This block closes the rear of a quadcopter's frame; ten are needed a year. From the camera gimbal's centre, X rearward and Z up, it joins two arm tubes (bore 8 × 18 mm) that start 85 mm out, 35° either side of X, at z −24, each lifted by 11 N 146 mm further along and crossed by an upright M3 bolt 16 mm from its start; two spar tubes (bore 13 mm square) ending at x 53.5, y ±48, z −23.25; and 3 mm side-plate tabs at z −13 and −31, screwed with M3, into pressed-in inserts 4 mm across and 4 mm long, at x 59.5, y ±48 above and ±44.5 below. It also carries two 8 × 8 mm rubber isolators at x 49, y ±31, feet at z −20, free to move 1 mm; a covered 70 × 19 mm power board at x 67, z −31, holes 63 mm apart for M3 screws into two more such inserts, leads leaving rearward and upward; a 36 mm square flight controller on top at x 75; and a 4 mm rubber arc, 39 mm in radius about X, face at x 40.1, that takes up to 221 N from the boom.

Plugs in three directions, two wells and a board bay in one piece, without a mould: that points to PA12 printed from powder.

The tubes slide over plugs, 26 mm long in the arms and 20 mm in the spars. Each has 0.25 mm for epoxy on every side, and ribs 0.08 mm over the bore centre it while the glue sets. At an arm's root the plug measures 7.5 × 17.5 mm, so 11 N × 146 mm / 383 mm³ gives 4.2 MPa, low for nylon.

The isolator wells leave 1 mm beside the rubber and then stop it; each is open towards the middle, so the two share the sideways stops. Their 3 mm floors take the screws from below.

The power board lies in a bay open downward, under a 3 mm roof, with windows for its leads. A shelf lengthens the roof to x 94 for the flight controller. The beam towards the boom has a curved rebate that backs the rubber arc, so the push goes into the block and not into the glue.

The part in CadQuery (millimetres):

```python
"""Rear block."""

import math
import cadquery as cq

M3_CLEAR = 3.4
INSERT_DEPTH = {2: 4.5, 3: 6.5}
SLIP = 0.5  # play of printed fits
RIB_W, RIB_TIGHT = 1, 0.08  # in a tube, ribs centre the plug while epoxy sets in the play between them
ARM_ANGLE = 35
ARM_ROOT = 85
ARM_W = 10
ARM_H = 20
TUBE_WALL = 1
ARM_Z = -24
ARM_BOLT_X, ARM_BOLT_D, ARM_PLUG = 16, 3.2, 26  # at 0.6 of yield a plug bears 75 N along the thrust at its motor, 33 N sideways
BLOCK_IN, BLOCK_OUT, BLOCK_TOP, BLOCK_BOTTOM, SKIRT_Z = 54, 80, -13, -34, -39
BLOCK_WALL, ROOF_T, BAY_Y, BAY_CORNER = 2.5, 3, 36, 4
BAY_X, BAY_W = (BLOCK_IN + BLOCK_OUT) / 2, BLOCK_OUT - BLOCK_IN - 2 * BLOCK_WALL
ROOF_WAY = (19, 10)
ROOF_WAY_Y = 22.5
SHELF_X = 94
SHELF_Y = 19
SIDE_X = 59
SIDE_IN = 39
SIDE_OUT = 60
TAB_T = 3
SIDE_TOP, FLOOR_Z = BLOCK_TOP + TAB_T, BLOCK_BOTTOM + TAB_T
TAB_X = (BLOCK_IN, 65)
TAB_SCREWS = [(59.5, 48, SIDE_TOP, 1), (59.5, 44.5, BLOCK_BOTTOM, -1)]  # x, y, z, way of the head
SPAR = 15
SPAR_Y = 48
SPAR_PLUG = 20
SPAR_Z = FLOOR_Z + (SPAR + SLIP) / 2
ISOLATOR_D = 8
ISOLATOR_H = 8
ISOLATOR_X, ISOLATOR_Y, TRAVEL = 49, 31, 1
WELL_WALL, WELL_FLOOR, WELL_BORE = 3.5, 3, 6.5
CARRIER_Z = BLOCK_TOP + TRAVEL
WELL_Z = CARRIER_Z - ISOLATOR_H
PITCH_STOP, PITCH_REACH, PITCH_ARC, PITCH_BUFFER = 36, 39, 34, 4  # angle; radius and half angle about the roll axis; square section
BOOM_W = 19
PITCH_FACE = PITCH_REACH * math.tan(math.radians(PITCH_STOP)) + BOOM_W / 2 / math.cos(math.radians(PITCH_STOP))
BOARD_T = 1.6
BAY_SCREWS = 63
BAY_BOARD_Z = -31
SIDES = (-1, 1)
X, Y, Z = cq.Vector(1, 0, 0), cq.Vector(0, 1, 0), cq.Vector(0, 0, 1)


def rod(at, way, d, length):
    return cq.Workplane(cq.Plane(at, normal=way)).circle(d / 2).extrude(length)


def slab(xs, ys, zs):
    centre = tuple(sum(span) / 2 for span in (xs, ys, zs))
    return cq.Workplane("XY", origin=centre).box(*(abs(b - a) for a, b in (xs, ys, zs)))


def rounded(w, h, r):
    return cq.Sketch().rect(w, h).vertices().fillet(r)


def insert_hole(at, way, size):
    return rod(at, way, size + 1, INSERT_DEPTH[size])


def tube_plug(plane, w, h, length):
    """A spigot for a tube of w x h, with a lead-in and two centring ribs on each side."""
    w, h = w - 2 * TUBE_WALL, h - 2 * TUBE_WALL
    plug = (
        cq.Workplane(plane)
        .placeSketch(rounded(w - SLIP, h - SLIP, 0.8))
        .extrude(length)
        .faces(cq.selectors.DirectionMinMaxSelector(plane.zDir))
        .edges()
        .chamfer(0.7)
    )
    upright = cq.Workplane(plane).rarray(w - 3, 1, 2, 1).rect(RIB_W, h + RIB_TIGHT).extrude(length - 1.5)
    level = cq.Workplane(plane).rarray(1, h - 3, 1, 2).rect(w + RIB_TIGHT, RIB_W).extrude(length - 1.5)
    return plug.union(upright).union(level)


def on_arm(x, y=0, z=0, side=1):
    """A point of the arm on that side, from the arm's own coordinates."""
    turn = cq.Location(cq.Vector(0, 0, 0), Z, side * ARM_ANGLE)
    return cq.Vector((turn * cq.Location(cq.Vector(ARM_ROOT + x, y, ARM_Z + z))).toTuple()[0])


def pitch_ledge():
    """A beam along the block's inner wall, with a rebate for the buffer that follows the boom through its roll"""
    back, floor, top = PITCH_FACE + PITCH_BUFFER, PITCH_REACH - PITCH_BUFFER, FLOOR_Z + SLIP
    beam = (
        cq.Workplane("XZ")
        .polyline([(back, top), (back, FLOOR_Z - 2), (back + 6, SKIRT_Z), (BLOCK_IN, SKIRT_Z), (BLOCK_IN, top)])
        .close()
        .extrude(SIDE_IN - SLIP, both=True)
    )
    rebate = (
        cq.Workplane("XZ")
        .polyline([
            (PITCH_FACE + 1.5, 3 - floor), (PITCH_FACE + 1.5, -floor), (back, -floor),
            (back, -PITCH_REACH), (BLOCK_IN, -PITCH_REACH), (BLOCK_IN, 3 - floor),
        ])
        .close()
        .revolve(2 * PITCH_ARC, (0, 0, 0), (1, 0, 0))
        .rotate((0, 0, 0), (1, 0, 0), -PITCH_ARC)
    )
    return beam.union(rebate)


def isolator_well(block, side):
    """A column on the block's inner wall; the isolator stands in it, and is screwed from below"""
    y, r = side * ISOLATOR_Y, ISOLATOR_D / 2 + TRAVEL
    return (
        block
        .union(slab((ISOLATOR_X - r - WELL_WALL, BLOCK_IN), (y - side * r, side * (SPAR_Y - SPAR / 2 - SLIP)), (FLOOR_Z + SLIP, BLOCK_TOP)))
        .cut(rod((ISOLATOR_X, y, WELL_Z), Z, 2 * r, ISOLATOR_H))
        .cut(slab((ISOLATOR_X - r, ISOLATOR_X + r), (y - side * r, y), (WELL_Z, BLOCK_TOP)))
        .cut(rod((ISOLATOR_X, y, WELL_Z), -Z, M3_CLEAR, WELL_FLOOR))
        .cut(rod((ISOLATOR_X, y, WELL_Z - WELL_FLOOR), -Z, WELL_BORE, -SKIRT_Z))
    )


def cross_block():
    """The block without its shelf and windows: plugs for two arms and two spars, seats for the side plates' tabs, two wells, and a bay for a board."""
    corner = on_arm(0, ARM_W / 2 + 0.5)
    nose_y = corner.y - (BLOCK_OUT - corner.x) / math.tan(math.radians(ARM_ANGLE))
    half = [(BLOCK_OUT, nose_y), (corner.x, corner.y), (BLOCK_IN, corner.y)]
    block = (
        cq.Workplane("XY", origin=(0, 0, SKIRT_Z))
        .polyline(half + [(x, -y) for x, y in half[::-1]])
        .close()
        .extrude(BLOCK_TOP - SKIRT_Z)
    )
    for s in SIDES:
        beside = (s * (BAY_Y + BLOCK_WALL), s * SIDE_OUT)
        spar_end = cq.Plane((BLOCK_IN, s * SPAR_Y, SPAR_Z), xDir=Y, normal=-X)
        along = on_arm(1, side=s) - on_arm(0, side=s)
        arm_end = cq.Plane(on_arm(0, side=s), xDir=Z.cross(along), normal=along)
        block = (
            block
            .cut(slab((BLOCK_IN, BLOCK_OUT), beside, (SKIRT_Z, BLOCK_BOTTOM)))
            .cut(slab((BLOCK_IN, TAB_X[1] + SLIP), beside, (BLOCK_BOTTOM, FLOOR_Z)))
            .union(slab((BLOCK_IN, SIDE_X - SLIP), (s * SPAR_Y, s * (SPAR_Y + SPAR / 2)), (FLOOR_Z, BLOCK_TOP)))
            .union(tube_plug(spar_end, SPAR, SPAR, SPAR_PLUG))
            .union(tube_plug(arm_end, ARM_W, ARM_H, ARM_PLUG))
            .cut(rod(on_arm(ARM_BOLT_X, 0, ARM_H / 2, s), -Z, ARM_BOLT_D + SLIP, ARM_H))
        )
        for x, y, z, way in TAB_SCREWS:
            block = block.cut(insert_hole((x, s * y, z - way * TAB_T), Z * -way, 3))
    # Bay
    block = block.cut(
        cq.Workplane("XY", origin=(BAY_X, 0, SKIRT_Z))
        .placeSketch(rounded(BAY_W, 2 * BAY_Y, BAY_CORNER))
        .extrude(BLOCK_TOP - ROOF_T - SKIRT_Z)
    )
    for s in SIDES:
        post = (
            cq.Workplane("XY", origin=(BAY_X, s * (BAY_SCREWS / 2 + 1), BAY_BOARD_Z + BOARD_T))
            .placeSketch(rounded(7.4, 9.4, 3))
            .extrude(BLOCK_TOP - BAY_BOARD_Z - BOARD_T - 1)
        )
        block = block.union(post).cut(insert_hole((BAY_X, s * BAY_SCREWS / 2, BAY_BOARD_Z + BOARD_T), Z, 3))
    block = block.union(pitch_ledge())
    for s in SIDES:
        block = isolator_well(block, s)
    return block


block = cross_block()
# Shelf for the flight controller
block = block.union(
    cq.Workplane("XY", origin=(SHELF_X - 10, 0, BLOCK_TOP))
    .placeSketch(rounded(20, 2 * SHELF_Y, 3))
    .extrude(-ROOF_T)
)
for s in SIDES:
    block = block.union(
        cq.Workplane("XZ", origin=(0, s * (SHELF_Y - 2), 0))
        .polyline([(BLOCK_OUT, BLOCK_TOP - ROOF_T), (BLOCK_OUT, -27), (SHELF_X - 3, BLOCK_TOP - ROOF_T)])
        .close()
        .extrude(1, both=True)
    )
# Windows for the power board's leads: the packs' to the rear, all others upward
block = block.cut(
    cq.Workplane("YZ", origin=(BLOCK_OUT, 0, -23))
    .placeSketch(rounded(27, 13, 2))
    .extrude(-BLOCK_WALL)
)
for s in SIDES:
    block = block.cut(
        cq.Workplane("XY", origin=(BAY_X, s * ROOF_WAY_Y, BLOCK_TOP))
        .placeSketch(rounded(*ROOF_WAY, 2))
        .extrude(-ROOF_T)
    )

result = block
```
